The push switch on a circuit board sits too deep to be reached by the rubber button above it, and this piece bridges the distance. The switch's round key is 4.4 mm across, stands 2.4 mm above the switch's body and travels 1 mm at 6.5 N. The button's post, 6 mm across, ends 13.3 mm above the body on the same axis. At rest it must not touch, so that a slightly pressed-in button doesn't work the switch. The housing leaves a hole 17 mm across. The air is dry, and 50,000 a year are fitted by hand.

The cap pushes on the key with 1.2 mm of socket and needs no other fixing. The socket is 4.32 mm, so it grips the 4.4 mm key by 0.08 mm. Acetal is springy enough to take that without splitting, and it moulds to such sizes.

Its height of 11.5 mm puts the top 0.6 mm short of the button's post, so a slightly pressed-in button doesn't reach it. At the bottom the rim stands 1.2 mm above the switch's body. After the full 1 mm of travel 0.2 mm remains, so the switch's own stop ends the stroke and the cap never does.

The outside tapers from 7.6 to 7.2 mm, wider than the post, so a small offset does no harm. A bore runs up inside to 1.5 mm below the top. It keeps the walls near 2 mm, where a solid peg would sink and cool slowly.

CAD program (build123d, mm):

```python
"""Key cap. Lengthens the switch's key toward the button's post; z = 0 is its rim, 1.2 mm above the switch's body at rest."""

import math
from build123d import *

BUTTON_TRAVEL = 1
BOARD_T = 1.6
SWITCH_H = 4
KEY_D = 4.4
KEY_H = 2.4
KEY_CAP_H = 11.5


def sin(degrees):
    return math.sin(math.radians(degrees))


def tan(degrees):
    return math.tan(math.radians(degrees))


def outline(corners, plane=Plane.XY):
    """A face through corners (u, v), rounded where they are (u, v, radius)."""
    runs = []
    for before, here, after in zip(corners[-1:] + corners[:-1], corners, corners[1:] + corners[:1]):
        point = Vector(here[:2])
        if len(here) == 2:
            runs.append([point])
            continue
        a, b = (Vector(before[:2]) - point).normalized(), (Vector(after[:2]) - point).normalized()
        half, r = a.get_angle(b) / 2, here[2]
        runs.append([point + a * (r / tan(half)), point + (a + b).normalized() * (r / sin(half) - r), point + b * (r / tan(half))])
    edges = []
    for run, following in zip(runs, runs[1:] + runs[:1]):
        edges += [Edge.make_three_point_arc(*run)] if len(run) == 3 else []
        edges.append(Edge.make_line(run[-1], following[0]))
    return plane * Face(Wire(edges))


KEY_Z = BOARD_T + SWITCH_H + 0.2 + BUTTON_TRAVEL  # the key cap's rim above the board's underside
KEY_SOCKET = BOARD_T + SWITCH_H + KEY_H - KEY_Z

r = KEY_D / 2
with BuildPart() as cap:
    revolve(outline([(r + 0.2, 0), (r + 1.6, 0), (r + 1.4, KEY_CAP_H, 0.6), (0, KEY_CAP_H), (0, KEY_CAP_H - 1.5), (r - 0.6, KEY_CAP_H - 1.5),
                     (r - 0.5, KEY_SOCKET), (r - 0.04, KEY_SOCKET), (r - 0.04, 0.2)], Plane.XZ), Axis.Z)

result = cap.part
```
